This piece carries the stator and bearings of a fan motor and closes the front of its drive housing; 4,000 are needed a year. Distances run forward from the housing joint: a 47 × 7 sealing cap lies at 12 to 19 mm, a 3 mm wave spring at 23 to 26, 6204 bearings at 26 to 40 and 100 to 114 with a DIN 472 ring before the front one, and the steel core (bore 55 H6, 134 across) at 56 to 106, while a turning cup, 150 inside and 156 outside, ends at 39. The housing has a recess 175.2 across and 4.3 deep, opened to 182 over its first 1.9 mm for a 173 × 2.5 O-ring, with M4 screws on a 198 circle at 22.5, 112.5, 214 and 292.5 degrees from one of eight M8 fixing screws on a 220 circle; five leads need a 10 mm grommet at radius 47, and the piece bears 5.3 N·m, 130 N of weight, 50 W of heat, splashes and -20 to 60 °C.

Bearings, core and fixing screws must share one axis, and the core's heat needs a short way out, so tube, deck and rim are one A380 die casting. Forty fins round the drum shed the heat.

The core's seat is turned to 55.08 h6, which is 0.04 to 0.08 mm tight. Aluminium shrinks about 0.02 mm more than the steel at -20 °C, so the fit still holds. The seat is only 32 mm long and lies between the bearings, where the bore is relieved to 47.4 mm. The press therefore does not squeeze the bearing seats. A shoulder stops the core.

A 175 mm spigot, 4 mm high, centres the housing and carries the O-ring. Thick bosses give the M8 screws 16 mm of thread, twice their diameter, as soft aluminium needs. A lip reaches 4 mm into the turning cup with about 1.5 mm of gap and keeps splashes out without rubbing. Six ribs behind the deck hold the tube square.

The model, in build123d:

```python
"""Stator flange, built about z: the housing joint is at z = 66, and forward is -z."""

from functools import cache
from math import cos, radians, sin, tan
from build123d import *

BEARING_D = 47
BEARING_W = 14
FRONT_BEARING = -48
REAR_BEARING = 26
CHAMFER = 0.5
FRONT_BACK = FRONT_BEARING + BEARING_W
REAR_BACK = REAR_BEARING + BEARING_W
SPRING_H = 3
BORE_RING_T, BORE_GROOVE_D, BORE_GROOVE_W = 1.75, 49.5, 1.85
SHOULDER = REAR_BACK + SPRING_H
BORE_RING = FRONT_BEARING - BORE_RING_T
STACK_FRONT = -40
STACK_LENGTH = 50
YOKE_R = 37
STACK_BACK = STACK_FRONT + STACK_LENGTH
LEAD_R = 47
LEAD_ANGLE = 30
GROMMET_HOLE = 10
STOCK = 0.4
JOINT = 66
LUGS, LUG_R, LUG_TIP, LUG_WIDTHS, RIM_R = 8, 110, 119, (15, 38), 104
SCREW_R, SCREW_ANGLES = 99, (22.5, 112.5, 214, 292.5)  # the far one is set off, so that the housing fits one way only
SPIGOT_R = 87.5
SPIGOT_H = 4
DECK, DECK_T, DRUM_R, STEP, STEP_R, PLATE = 29, 3.5, 79, 50, 88, 62
FLANGE_FINS, FLANGE_FIN_R = (3.5, 11, 22.5, 34, 41.5), (91, 101, 102)  # from each lug to the next
FLANGE_FIN_Z, FLANGE_FIN_T = (32.5, 43, PLATE), (1.6, 2.2, 3.4)
LUG_BOSS, SCREW_BOSS, SCREW_BOSS_Z = 15.5, 9, 53
TALL_BOSS, TALL_BOSS_Z, TALL_BOSS_R, TALL_BOSS_ANGLE = 11, 43, 100, -78
NOTCH_ANGLE = 75
TUBE_FRONT, TUBE_BACK, TUBE_SEAT_D, SHOULDER_D, CAP_T = -54, 54, 55.08, 41, 7
CAP_FLOOR = TUBE_BACK - CAP_T
SEAT_FRONT, LEAD_IN_D, RELIEF_D, RAMP = -22, 54.8, 47.4, 2  # the press fit closes the tube only between the bearings
RELIEF = FRONT_BACK + 1, REAR_BEARING - 1
LIP_R, LIP_Z, RIBS = (70.5, 73.5), 23, 6


def polar(r, angle):
    return r * cos(radians(angle)), r * sin(radians(angle))


def level(z):
    return Plane.XY.offset(z)


def rounded(*corners):
    """A face from corners (x, y) or (x, y, radius)."""
    with BuildSketch() as face:
        Polygon(*[c[:2] for c in corners], align=None)
        for x, y, radius in (c for c in corners if len(c) == 3):
            fillet(face.vertices().sort_by_distance((x, y, 0))[0], radius)
    return face.sketch


def turned(*corners, arc=360):
    """A body of revolution from corners (r, z) or (r, z, radius)."""
    with BuildPart() as body:
        with BuildSketch(Plane.XZ):
            add(rounded(*corners))
        revolve(axis=Axis.Z, revolution_arc=arc)
    return body.part


def ring(bore, outside, z, height):
    return turned((bore / 2, z), (outside / 2, z), (outside / 2, z + height), (bore / 2, z + height))


def bosses(places, d, top, foot, draft=1.5):
    """Round bosses, d across at the top and wider at the foot."""
    with BuildPart() as part:
        with BuildSketch(level(top)), Locations(*places):
            Circle(d / 2)
        extrude(amount=foot - top, taper=-draft)
    return part.part


def drillings(places, d, z, depth, thread=0, thread_depth=0):
    """Blind holes with their drill points, toward +z or -z as depth is signed; a thread is plain, at its major diameter."""
    way = 1 if depth > 0 else -1
    mouth = [(thread / 2, z), (thread / 2, z + thread_depth * way), (d / 2, z + thread_depth * way)] if thread else [(d / 2, z)]
    hole = turned((0, z), *mouth, (d / 2, z + depth), (0, z + depth + way * d / 2 * tan(radians(20))))
    return [Pos(*place) * hole for place in places]


LUG_PLACES = [polar(LUG_R, k * 360 / LUGS) for k in range(LUGS)]
LUG_POCKETS = [polar(LUG_R - 8.5, k * 360 / LUGS) for k in range(LUGS)]
TALL_PLACE = polar(TALL_BOSS_R, TALL_BOSS_ANGLE)
SCREW_PLACES = [polar(SCREW_R, angle) for angle in SCREW_ANGLES]


def lobed_rim(joint, back):
    tip, foot = (w / 2 for w in LUG_WIDTHS)
    with BuildPart() as rim:
        with BuildSketch(level(joint)) as outline:
            Circle(RIM_R)
            with PolarLocations(0, LUGS):
                Polygon((RIM_R - 5, -foot), (LUG_TIP, -tip), (LUG_TIP, tip), (RIM_R - 5, foot), align=None)
            fillet(outline.vertices(), 6)
        extrude(amount=back - joint, taper=2)
    return rim.part


def fin(angle, *rows):
    """A radial fin through rows of z, inner radius, outer radius and thickness."""
    with BuildPart() as part:
        for z, inner, outer, t in rows:
            with BuildSketch(level(z)), Locations(((inner + outer) / 2, 0)):
                Rectangle(outer - inner, t)
        loft(ruled=True)
    return Rot(Z=angle) * part.part


@cache
def flange_casting():
    """The stator flange as it leaves the die, with stock on its seats and a web across the tube."""
    bore, seat, floor, face = BEARING_D / 2 - STOCK, TUBE_SEAT_D / 2 + STOCK, DECK + DECK_T, JOINT + STOCK
    front, back, (lip_in, lip_out) = TUBE_FRONT - STOCK, TUBE_BACK + STOCK, LIP_R
    with BuildPart() as casting:
        add(lobed_rim(face, PLATE))
        add(turned((0, DECK), (DRUM_R - 0.5, DECK), (DRUM_R, STEP, 1), (STEP_R, STEP, 3), (STEP_R + 0.4, PLATE), (0, PLATE)))
        add([fin(k * 360 / LUGS + angle, *[(z, DRUM_R - 2, r, t) for z, r, t in zip(FLANGE_FIN_Z, FLANGE_FIN_R, FLANGE_FIN_T)])
             for k in range(LUGS) for angle in FLANGE_FINS])
        with BuildSketch(level(STEP)), PolarLocations(LUG_R - 2.5, LUGS):
            SlotCenterToCenter(5, LUG_BOSS)
        extrude(amount=PLATE - STEP, taper=-1.5)
        add(bosses(SCREW_PLACES, SCREW_BOSS, SCREW_BOSS_Z, PLATE))
        add(bosses([TALL_PLACE], TALL_BOSS, TALL_BOSS_Z, PLATE))
        add(turned((0, floor), (DRUM_R - 3.7, floor, 1.5), (DRUM_R - 3, STEP + DECK_T, 1.5), (STEP_R - 3.5, STEP + DECK_T, 1.5), (STEP_R - 3, face), (0, face)), mode=Mode.SUBTRACT)
        add(turned((STEP_R - 3, face), (SPIGOT_R + STOCK + 0.1, face), (SPIGOT_R + STOCK, face + SPIGOT_H), (STEP_R - 2.9, face + SPIGOT_H)))
        add(turned((lip_in, DECK), (lip_in + 0.3, LIP_Z), (lip_out - 0.3, LIP_Z), (lip_out, DECK)))
        add(turned((0, front), (seat, front), (seat + 1, DECK - 2), (seat + 3, DECK), (seat + 1, floor), (seat - 0.5, floor + 1.5), (seat - 1, back), (0, back)))
        add([fin(k * 360 / RIBS, (floor, seat - 2, DRUM_R - 2, 3), (CAP_FLOOR, seat - 2, DRUM_R - 2, 2)) for k in range(RIBS)])
        add(turned((0, front), (bore, front), (bore - 1.6, SHOULDER - STOCK), (0, SHOULDER - STOCK)), mode=Mode.SUBTRACT)
        add(turned((0, back), (bore, back), (bore - 0.6, CAP_FLOOR + STOCK), (0, CAP_FLOOR + STOCK)), mode=Mode.SUBTRACT)
        add(bosses(LUG_PLACES, 5.2, STEP, face, 2), mode=Mode.SUBTRACT)
        add(bosses(LUG_POCKETS, 3.6, STEP + 3, face, 2), mode=Mode.SUBTRACT)  # cored against porosity
        add(bosses([TALL_PLACE], 4.5, TALL_BOSS_Z + 3, face, 1.5), mode=Mode.SUBTRACT)
        add(fin(NOTCH_ANGLE, (DECK, DRUM_R - 1.7, DRUM_R + 1, 2.4), (floor - 0.5, DRUM_R - 1.5, DRUM_R + 1, 2)), mode=Mode.SUBTRACT)
        with Locations(polar(LEAD_R, LEAD_ANGLE)):
            Hole(GROMMET_HOLE / 2)
    return casting.part


with BuildPart() as flange:
    add(flange_casting())
    bore, relief, seat, c, top = BEARING_D / 2, RELIEF_D / 2, TUBE_SEAT_D / 2, CHAMFER, JOINT + SPIGOT_H
    split(bisect_by=level(top), keep=Keep.BOTTOM)
    split(bisect_by=level(TUBE_FRONT), keep=Keep.TOP)
    add(turned((SPIGOT_R, JOINT), (2 * RIM_R, JOINT), (2 * RIM_R, top), (SPIGOT_R - c, top), (SPIGOT_R, top - c)), mode=Mode.SUBTRACT)
    add(turned((LEAD_IN_D / 2, TUBE_FRONT), (YOKE_R, TUBE_FRONT), (YOKE_R, STACK_BACK), (seat, STACK_BACK), (seat, SEAT_FRONT), (LEAD_IN_D / 2, SEAT_FRONT - RAMP)), mode=Mode.SUBTRACT)
    add(turned((0, TUBE_FRONT), (bore + c, TUBE_FRONT), (bore, TUBE_FRONT + c), (bore, RELIEF[0]), (relief, RELIEF[0] + RAMP), (relief, RELIEF[1] - RAMP), (bore, RELIEF[1]),
               (bore, SHOULDER), (SHOULDER_D / 2, SHOULDER), (SHOULDER_D / 2, CAP_FLOOR), (bore, CAP_FLOOR), (bore, TUBE_BACK - 1), (bore + 1, TUBE_BACK + 1), (0, TUBE_BACK + 1)), mode=Mode.SUBTRACT)
    add(ring(SHOULDER_D, BORE_GROOVE_D, BORE_RING, BORE_GROOVE_W), mode=Mode.SUBTRACT)
    with Locations(*LUG_PLACES):
        Hole(8 / 2)  # M8 for the customer's support
    add(drillings(SCREW_PLACES, 3.3, JOINT, -10.5, 4, 9), mode=Mode.SUBTRACT)

result = flange.part
```
